In the body of a spraying drone, a 60 g flight controller measuring 38 × 54 × 13 mm sits on a damping pad of the same plan size, above the power board, and needs a flat support; one goes in each of 200 craft a year. From the board's centre, four M3 threaded posts rise 10 mm at (±28, ±16), and two cable lugs, 11 mm across and live at up to 50 V, lie at (±39, 22.5) at the same height as the support. The body is open to damp air, and the rotors shake it in flight.

Live lugs lie beside this part, so I choose an insulator: 2 mm phenolic laminate, routed flat.

The lugs set the width. Their inner edges are at 39 − 5.5 = 33.5 mm from the centre, so the tray is 66 mm wide and stays 0.5 mm inside them. The length is 54 mm, the same as the controller, so the damping pad is supported over its whole area.

Four 3.4 mm holes match the posts. At x = ±28 the 5.5 mm screw heads clear the controller's sides by 6 mm, so a key reaches them with the controller in place, and 3.3 mm of sheet remains outside each hole. The corners are rounded to 6 mm. Sixty grams on four posts needs no ribs.

CAD program (CadQuery, mm):

```python
"""Controller tray."""

import cadquery as cq

CLEAR = {3: 3.4, 4: 4.5, 5: 5.3}
SHEET = 2
POWER_HOLES = [(x, y) for x in (-28, 28) for y in (-16, 16)]
TRAY = (66, 54)
TRAY_CORNER = 6

tray = (
    cq.Workplane("XY")
    .box(*TRAY, SHEET, centered=(True, True, False))
    .edges("|Z")
    .fillet(TRAY_CORNER)
    .faces(">Z")
    .workplane(origin=(0, 0, SHEET))
    .pushPoints(POWER_HOLES)
    .hole(CLEAR[3])
)

result = tray
```
